Design the plate by which our car carrier's nose rests on the tractor. Datum is the kingpin's centre; the plate's underside lies on a round fifth wheel, 800 mm across.

A weld-in SAE J700 kingpin comes through from above: 73 mm collar, 200 mm flange on top. On the road the trailer's keels lie on the plate, at 385 to 405 and 535 to 555 mm either side, from 260 ahead to 360 behind. A cross beam's underside lies in the same plane, 260 to 340 ahead. Steel lugs for the tilt hitch are welded on at 280 mm either side, with feet from 210 ahead to 50 behind, and guides stand between the keels, 180 ahead.

The nose weighs 72 kN at rest, twice that in a bump. There are 140 mm above the plate to the deck planks. Sixty a year, greasy below and salty above.

The keels lie at the fifth wheel's edge and beyond it, so this plate is a short cantilever on both sides. I laser-cut it from 15 mm S355, which welds to the kingpin, lugs and guides, and paint it.

It is 1,120 mm wide, 5 mm past the outer keels, and 660 mm long, 330 each way from the kingpin. That holds all the lug and guide feet and most of the keels' length. The corners have a 60 mm radius. The centre hole is 73.5 mm, so the collar drops in with 0.25 mm all round and the flange is welded on top.

At rest each side takes 36 kN, midway between its keels at 470 mm. The round fifth wheel supports the plate to 348 mm out on average, so the stress is 36,000 × 122 / 24,750 = 177 MPa. A 2 g bump would reach yield if the keels kept sharing evenly. As the plate gives, load moves to the inner keels, where it is nearer 140. That shift has to be strain-gauged.

The part in OpenSCAD (millimetres):

```openscad
/*
Coupler plate, drawn on edge: x runs along the trailer, z across it and y through the thickness.

The origin is the kingpin's centre, halfway through the plate.
*/

$fn = 96;

COUPLER_T = 15;
TILT_Y = 470;
KEEL_GAP = 130;
KEEL_T = 20;
KEEL_OUT = TILT_Y + KEEL_GAP / 2 + KEEL_T;

t = COUPLER_T;

rotate([90, 0, 0])
    linear_extrude(t, center = true)
        difference() {
            offset(r = 60) offset(delta = -60)
                square([2 * 330, 2 * (KEEL_OUT + 5)], center = true);
            circle(d = 73.5);
        }
```
